This part closes the rear of a gripper's air cylinder and houses its springs. Datum: the joint with the 125 mm body, forward positive.

- Piston, 91.7 mm across, comes back to -1.5 mm.
- Six springs, 24 mm outside, at radius 29, every 60° from 0°. Free 65 mm; fitted 45 mm with front ends at +19; shortest 30.5 mm. 217 N each.
- Robot plate behind: bore 98 mm, 25 mm deep.
- At radius 56: M8 bolts at 90, 210, 330°; 6 mm dowels at 180, 300°; M5 x 25 screws at 3, 42, 60, 123, 162, 198, 243, 282, 318°; 9 mm cable ways at 30, 150, 270°.
- Air from the body at radius 52.5: opening at 75°, to the cylinder; closing at 105°. Plate outlets at radius 55, same angles, O-rings 5 x 1.5; M5 x 5 plugs close the flange's holes there when hoses feed the body.
- Gasket 1 mm thick, 94.2 to 100.2 mm, with ears round the outlets.

7 bar. Fitters have no press. 400 yearly.

A plate 9 mm thick carries a pot 97 mm across and 20 mm long, which enters the robot plate's bore with 0.5 mm all round. It is turned from 7075-T6 bar, drilled and milled from both sides, and anodised.

The spring pockets are 25 mm wide with a 3 mm floor, and 4 mm of metal stands between them. A recess 93 mm across and 1.5 mm deep receives the piston.

The gasket's seat is 0.8 mm deep, so the rubber is squeezed by a fifth and the flange still lands metal on metal. The seat is open inward, which lets the rubber spread. A 3.2 mm slot takes the opening air under the gasket into a spring pocket.

Counterbores 6 mm deep leave 3 mm under the screw heads. The screws then engage 22 mm, more than the springs' 20 mm of preload, so they can draw the flange down without a press.

The part in CadQuery (millimetres):

```python
"""Flange. z = 0 is the plate's rear face, on the robot plate; the joint with the body is at z = 9, and z points forward."""

import math
import cadquery as cq

BODY_D = 125
FLANGE_T = 9
EDGE = 0.5  # chamfer of turned rims and of mouths
SEAM_EDGE = 0.3
JAW_ANGLES = (270, 150, 30)  # jaws 1, 2 and 3
SCALLOP_ANGLES = tuple((angle + 60) % 360 for angle in JAW_ANGLES)
THREADS = {3: (0.5, 2.5), 4: (0.7, 3.3), 5: (0.8, 4.2), 8: (1.25, 6.8)}
BOLT_R = 56
BOLT_HOLE_D = 9  # ISO 273 medium, for M8
DOWEL_D = 6
DOWEL_ANGLES = (180, 300)
DOWEL_SLIP = 0.03
FLANGE_SCREW_ANGLES = (3, 42, 60, 123, 162, 198, 243, 282, 318)
FLANGE_SCREW_HOLE_D, FLANGE_CBORE_D, FLANGE_CBORE_H = 5.5, 9.5, 6
POT_D, POT_L, POT_EDGE = 97, 20, 1
POT_FLOOR = 3
SPRING_COUNT = 6
SPRING_R = 29
SPRING_POCKET_D = 25
RECESS_D, RECESS_H = 93, 1.5  # in the flange; the piston dips into it when the jaws are shut
GASKET_SEAT_H = 0.8
GASKET_OD = 100.2
GASKET_EAR_D, GASKET_BLEND_R, GASKET_ROOM = 10.6, 2, 0.5  # ears seal the hoseless passages
CLOSE_PORT_ANGLE = 105
OPEN_PORT_ANGLE = 75
PORT_ANGLES = (CLOSE_PORT_ANGLE, OPEN_PORT_ANGLE)
PASSAGE_D = 3
PASSAGE_R = 52.5  # where the body's air passages meet the flange
FEED_W, FEED_Z, FEED_END = 3.2, 5.5, 35  # a slot in the flange leads the opening air under the gasket into a spring pocket
FEEDS = ((OPEN_PORT_ANGLE, FEED_END), (CLOSE_PORT_ANGLE, PASSAGE_R))  # a short slot joins the closing hoseless port to its passage
HOSELESS_R = 55  # leaves the adapter a sealing land outside the pot's bore
HOSELESS_SEAT_D, HOSELESS_SEAT_H = 8, 1.2  # for the adapter's O-ring 5 x 1.5
PLUG_M = 5
PLUG_THREAD, PLUG_DRILL = 6.3, 7.5
SENSOR_R = 56
CABLE_GROOVE_W = 9
SPRING_Z = POT_FLOOR - POT_L


def polar(r, angle):
    return r * math.cos(math.radians(angle)), r * math.sin(math.radians(angle))


def from_rear(r, angles):
    """Places on the rear workplane, whose y is reversed."""
    return [polar(r, -angle) for angle in angles]


def radial_slot(angle, inner_r, outer_r, width, z, height):
    """An oblong between two centres on one radius, extruded up from z."""
    x, y = polar((inner_r + outer_r) / 2, angle)
    return cq.Workplane("XY", origin=(x, y, z)).slot2D(outer_r - inner_r + width, width, angle).extrude(height)


def gasket_seat(room=0):
    """The ring and its two ears, larger all round by room."""
    r, z = GASKET_OD / 2 + room, FLANGE_T - GASKET_SEAT_H
    seat = cq.Workplane("XY", origin=(0, 0, z)).circle(r).extrude(GASKET_SEAT_H)
    for angle in PORT_ANGLES:
        seat = seat.union(radial_slot(angle, 0, HOSELESS_R, GASKET_EAR_D + 2 * room, z, GASKET_SEAT_H))
    return (
        seat.edges("|Z")
        .filter(lambda e: e.Center().y > 1 and abs(math.hypot(e.Center().x, e.Center().y) - r) < 0.01)
        .fillet(GASKET_BLEND_R - room)
    )


def flange_outline():
    r, floor = BODY_D / 2, FLANGE_T - RECESS_H
    return [(0, -POT_L), (POT_D / 2 - POT_EDGE, -POT_L), (POT_D / 2, POT_EDGE - POT_L), (POT_D / 2, 0), (r - EDGE, 0), (r, EDGE),
            (r, FLANGE_T - SEAM_EDGE), (r - SEAM_EDGE, FLANGE_T), (RECESS_D / 2, FLANGE_T), (RECESS_D / 2, floor), (0, floor)]


flange = cq.Workplane("XZ").polyline(flange_outline()).close().revolve(360, (0, 0, 0), (0, 1, 0))

# spring pockets
flange = (
    flange.copyWorkplane(cq.Workplane("XY", origin=(0, 0, FLANGE_T - RECESS_H)))
    .polarArray(SPRING_R, 0, 360, SPRING_COUNT)
    .cskHole(SPRING_POCKET_D, SPRING_POCKET_D + 2 * EDGE, 90, depth=FLANGE_T - RECESS_H - SPRING_Z)
)

# gasket seat, air feeds and cable grooves
flange = flange.cut(gasket_seat(GASKET_ROOM))
for angle, inner_r in FEEDS:
    flange = flange.cut(radial_slot(angle, inner_r, HOSELESS_R, FEED_W, FEED_Z, FLANGE_T - FEED_Z))
for angle in JAW_ANGLES:
    flange = flange.cut(radial_slot(angle, SENSOR_R, SENSOR_R + 2 * CABLE_GROOVE_W, CABLE_GROOVE_W, 0, FLANGE_T))

# bolt, dowel and screw holes from the rear face
rear = cq.Workplane(cq.Plane(origin=(0, 0, 0), xDir=(1, 0, 0), normal=(0, 0, -1)))
flange = (
    flange.copyWorkplane(rear)
    .pushPoints(from_rear(BOLT_R, SCALLOP_ANGLES))
    .cskHole(BOLT_HOLE_D, BOLT_HOLE_D + 2 * SEAM_EDGE, 90)
    .pushPoints(from_rear(BOLT_R, DOWEL_ANGLES))
    .cskHole(DOWEL_D + DOWEL_SLIP, DOWEL_D + 2 * EDGE, 90)
    .pushPoints(from_rear(BOLT_R, FLANGE_SCREW_ANGLES))
    .cboreHole(FLANGE_SCREW_HOLE_D, FLANGE_CBORE_D, FLANGE_CBORE_H)
)

# hoseless ports
for d, depth in (
    (HOSELESS_SEAT_D, HOSELESS_SEAT_H),
    (PLUG_M, HOSELESS_SEAT_H + PLUG_THREAD),
    (THREADS[PLUG_M][1], HOSELESS_SEAT_H + PLUG_DRILL),
    (PASSAGE_D, FLANGE_T),
):
    flange = flange.pushPoints(from_rear(HOSELESS_R, PORT_ANGLES)).hole(d, depth)

result = flange
```
